This is the load hook of a 3 t hand chain hoist. It hangs in a crosshead, in which it must swivel, and takes slings and shackles.

- Crosshead: 18.5 mm bore, 17 mm from its lower face to the nut's seat.
- Nut: M18 x 1.5, 8 mm above the seat and 10 mm below it. A 4 mm cross pin through the shank, 4 mm above the seat, locks it.
- Latch: a sheet channel, 18 mm wide inside, on a 4.2 mm pivot sleeve. It shuts against the inside of the tip. A spring coil almost 7 mm long sits on the sleeve on each side of the hook.
- Opening: must pass a 19 mm shackle pin with the latch pushed in.
- Height: load seat at most 110 mm below the crosshead.
- Load: 29.4 kN; 44.1 kN at proof load.
- Dust and damp air; 8,000 a year.

A hook must be tough and follow its load path, so it is drop forged in 42CrMo4, quenched and tempered. The parting is flat and the sides have 7° of draft.

The bowl is 39 mm across and the throat 22 mm with the latch open, so a 19 mm pin passes. The back carries most: 29.4 kN × 31 mm = 0.9 kN m, on a section 24 mm deep and 34 mm thick. It may set slightly at its inner edge at proof load, which is to be tested. From there the section tapers to the tip. The thickness has a price: a common 3.25 t shackle has 27 mm between its jaws, so it has to hang by its bow.

The 18 mm shank is 26 mm long: 17 for the crosshead, 8 for the nut and 1 of play. A 25 mm collar stops the hook from rising through the bore. The latch lug is 3.5 mm thick, to fit between the spring coils, and has a 4.4 mm hole.

The part in build123d (millimetres):

```python
"""Bottom hook, its shank up along +Y. The origin is the middle of the bowl, 46.5 below the crosshead's lower face."""

from functools import cache
from math import cos, radians, sin, tan
from build123d import *

HOOK_ROWS = [
    ((7, 54), (-10, 54), 19, 0), ((4, 47), (-15, 48), 21, 0), ((0, 38), (-26, 41), 26, 0.2),
    ((-5, 29), (-36, 34), 31, 0.3), ((-18, 14), (-48.5, 18), 34, 0.3), ((-23.5, 0), (-53, 0), 34, 0.3),
    ((-20.5, -12), (-46, -27), 34, 0.3), ((-12, -20.5), (-26.5, -46), 34, 0.3), ((0, -23.5), (0, -50.5), 32, 0.3),
    ((12, -20.5), (23.5, -41), 29, 0.3), ((21, -11), (38, -21), 24, 0.3), ((23.5, 3), (41.5, 0), 19, 0.2),
    ((26, 12.5), (41, 9), 14, 0.1), ((30.5, 20), (42, 16), 12, 0), ((36, 26.5), (44.5, 21.5), 10, 0),
    ((39, 28.5), (45, 24.5), 7.5, 0), ((41, 29), (44, 27), 3.5, 0)]
HOOK_DRAFT = 7
BOTTOM_HOOK = (0.82, 45.5)
SHANK_D = 18
COLLAR_D = 25
HOOK_NUT_H = 8
CROSS_PIN = 4
HOOK_PLAY = 1
HEAD_BELOW = 10
HEAD_ABOVE = 7
SHANK_L = HOOK_PLAY + HEAD_BELOW + HEAD_ABOVE + HOOK_NUT_H
LATCH_BACK = 5
LATCH_EAR = 3.8
LATCH_LUG = 3.5
SLEEVE_HOLE = 4.4


def polar(radius, angle, about=(0, 0)):
    return about[0] + radius * cos(radians(angle)), about[1] + radius * sin(radians(angle))


def steps(z, *lengths):
    """Outline (r, z) of a shaft from z on; each length is: diameter, where it ends, and chamfers at its start and end."""
    points = []
    for d, end, *edges in lengths:
        first, last = edges or (0, 0)
        points += [(d / 2 - first, z), (d / 2, z + first), (d / 2, end - last), (d / 2 - last, end)]
        z = end
    return list(dict.fromkeys(points))


def turned(outline, bore=0):
    with BuildPart() as body:
        with BuildSketch(Plane.XZ):
            Polygon((bore / 2, outline[0][1]), *outline, (bore / 2, outline[-1][1]), align=None)
        revolve(axis=Axis.Z)
    return body.part


def latch_pivot(size):
    return 8 * size, 45 * size


@cache
def hook_half(size):
    """The forged body and its latch lug, above the parting."""
    sections = []
    for inner, outer, thick, step in HOOK_ROWS:
        a, b = Vector(inner) * size, Vector(outer) * size
        heights = ((0, 0), (0.07, 0.55 + step / 3), (0.24, 0.88 + 0.4 * step), (0.42, 1 - step / 3), (0.56, 1 - 0.8 * step), (0.76, 0.88 - 0.6 * step), (0.93, 0.55), (1, 0))
        draft = [((b - a).normalized() * tan(radians(HOOK_DRAFT)) + Vector(0, 0, way)) * thick / 5 for way in (1, -1)]
        arch = Edge.make_spline([a + (b - a) * u + Vector(0, 0, h * thick / 2) for u, h in heights], draft, parameters=[0, 1.5, 2.8, 3.8, 4.6, 5.6, 6.7, 8], scale=False)
        sections.append(Wire([arch, Edge.make_line(b, a)]))
    with BuildPart() as half:
        add(Solid.make_loft(sections))
        with BuildSketch():
            SlotCenterPoint(polar(6, 180, latch_pivot(size)), latch_pivot(size), 2 * LATCH_EAR)
        extrude(amount=LATCH_LUG / 2, taper=HOOK_DRAFT)
    return half.part


def hook_shank(size, shoulder):
    collar = latch_pivot(size)[1] + LATCH_BACK + 0.5
    return [(COLLAR_D / 2 - 7.5, collar - 2), *steps(collar, (COLLAR_D, shoulder, 3, 0), (SHANK_D, shoulder + SHANK_L, 0, 1))]


def hook(size, shoulder):
    with BuildPart() as body:
        add(hook_half(size))
        mirror(about=Plane.XY)
        add(turned(hook_shank(size, shoulder)), rotation=(-90, 0, 0))
        with Locations(latch_pivot(size)):
            Hole(SLEEVE_HOLE / 2)
        with Locations(Location((0, shoulder + SHANK_L - HOOK_NUT_H / 2, 0), (0, 90, 0))):
            Hole(CROSS_PIN / 2)
    return body.part


result = hook(*BOTTOM_HOOK)
```
